Job: the user turns this piece by thumb to set the jaw gap of a pipe wrench, and it then backs the jaw under load.

What it meets, all on one axis:
- a right-hand thread, 10.5 mm outside, 8.5 mm at the root, 3 mm pitch, 60 degree flanks, painted. It reaches the thread over a plain 7.5 mm handle;
- in front, the flat end of a steel collar, 11 mm inside and 16 mm outside, which presses on it with 24 kN;
- behind, a stop ring of 1.5 mm round wire, 11.6 mm outside, which it must not pass;
- above, the wrench's other leg, which comes within 12 mm of the axis.

It must turn with wet or oily gloves and with grit about. Yearly need: 20,000.

Everything here is round, so the nut is turned from C45 bar, threaded and knurled on the lathe, then hardened to 42 HRC and zinc plated. Steel this hard can turn brittle from the hydrogen it takes up in the plating bath, so the nuts are baked at about 200 °C straight after plating.

I make it 12 mm long. The chamfered mouths leave 10 mm of full thread, or 3.3 turns. Each turn bears on 24.4 mm², so 24 kN gives about 295 MPa on the flanks. The thread has 0.2 mm of radial play for paint, plating and dirt, which puts the bore at 8.9 mm.

The outside is 16.5 mm, well clear of the leg above. Inside its edge chamfer the end face is 15.3 mm across, which covers nearly all of the collar's end. For the glove there are two bands of diamond knurling, 0.25 mm deep, with a smooth band between them.

The thread's mouths are chamfered out to 10.9 mm. That is smaller than the stop ring, so the rear mouth lands on the wire and can't pass it.

The part in CadQuery (millimetres):

```python
"""Adjusting nut."""

from math import radians, tan
import cadquery as cq

THREAD_D, ROOT_D, PITCH, THREAD_ANGLE = 10.5, 8.5, 3, 60
THREAD_X0 = 125
NUT_FLAT = 1
THREAD_PLAY = 0.2
NUT_D, NUT_L, NUT_X, NUT_CHAMFER = 16.5, 12, 139.5, 0.6
NUT_BORE, NUT_THREAD_D = ROOT_D + 2 * THREAD_PLAY, THREAD_D + 2 * THREAD_PLAY
NUT_GROOVE_X = (THREAD_X0 + PITCH / 2 - NUT_X) % PITCH  # the nut's groove lies over the leg's crest
BAND_W, BAND_DEPTH = 2.5, 0.4  # the smooth band between the two knurled ones
KNURL_DEPTH, KNURL_PIT = 0.25, 1.2  # diamond knurl, pressed in on the lathe
KNURL_COUNT, KNURL_ROWS, KNURL_STEP = 30, 4, 0.85  # pits in a ring, rings in a band, and their distance


def thread_turn(floor_d, flat, depth):
    """One turn of a thread's groove about the x axis; depth is negative in a nut."""
    r, mouth = floor_d / 2, flat + 2 * abs(depth) * tan(radians(THREAD_ANGLE / 2))
    return (
        cq.Workplane("XZ")
        .polyline([(r, -flat / 2), (r + depth, -mouth / 2), (r + depth, mouth / 2), (r, flat / 2)])
        .close()
        .sweep(cq.Wire.makeHelix(PITCH, PITCH, r), isFrenet=True)
        .rotate((0, 0, 0), (0, 1, 0), 90)
    )


def knurl_ring():
    """One ring of diamond-shaped pits about the x axis."""
    pit = (
        cq.Workplane("XY")
        .transformed(offset=(0, 0, NUT_D / 2 + 0.05), rotate=(0, 0, 45))
        .rect(KNURL_PIT, KNURL_PIT)
        .extrude(-KNURL_DEPTH - 0.05, taper=55)
    )
    return cq.Compound.makeCompound(
        [pit.rotate((0, 0, 0), (1, 0, 0), k * 360 / KNURL_COUNT).val() for k in range(KNURL_COUNT)]
    )


bore_chamfer = (NUT_THREAD_D - NUT_BORE) / 2
wall = [
    (bore_chamfer, NUT_BORE / 2),
    (NUT_L - bore_chamfer, NUT_BORE / 2),
    (NUT_L, NUT_THREAD_D / 2),
    (NUT_L, NUT_D / 2 - NUT_CHAMFER),
    (NUT_L - NUT_CHAMFER, NUT_D / 2),
    ((NUT_L + BAND_W) / 2, NUT_D / 2),
    ((NUT_L + BAND_W) / 2, NUT_D / 2 - BAND_DEPTH),
    ((NUT_L - BAND_W) / 2, NUT_D / 2 - BAND_DEPTH),
    ((NUT_L - BAND_W) / 2, NUT_D / 2),
    (NUT_CHAMFER, NUT_D / 2),
    (0, NUT_D / 2 - NUT_CHAMFER),
    (0, NUT_THREAD_D / 2),
]
nut = cq.Workplane("XY").polyline(wall).close().revolve(360, (0, 0, 0), (1, 0, 0))

ring = knurl_ring()
knurl = (
    cq.Workplane("XY")
    .pushPoints([
        cq.Location(
            cq.Vector(NUT_L / 2 + way * (BAND_W / 2 + (k + 1) * KNURL_STEP), 0, 0),
            cq.Vector(1, 0, 0),
            k * 180 / KNURL_COUNT,
        )
        for way in (-1, 1) for k in range(KNURL_ROWS)
    ])
    .eachpoint(lambda loc: ring.moved(loc))
)
nut = nut.cut(knurl)

groove = thread_turn(NUT_THREAD_D, NUT_FLAT, (ROOT_D - NUT_THREAD_D) / 2).val()
thread = (
    cq.Workplane("XY")
    .pushPoints([(NUT_GROOVE_X + x, 0) for x in range(-2 * PITCH, NUT_L + 1, PITCH)])
    .eachpoint(lambda loc: groove.moved(loc))
)
nut = nut.cut(thread)

result = nut
```
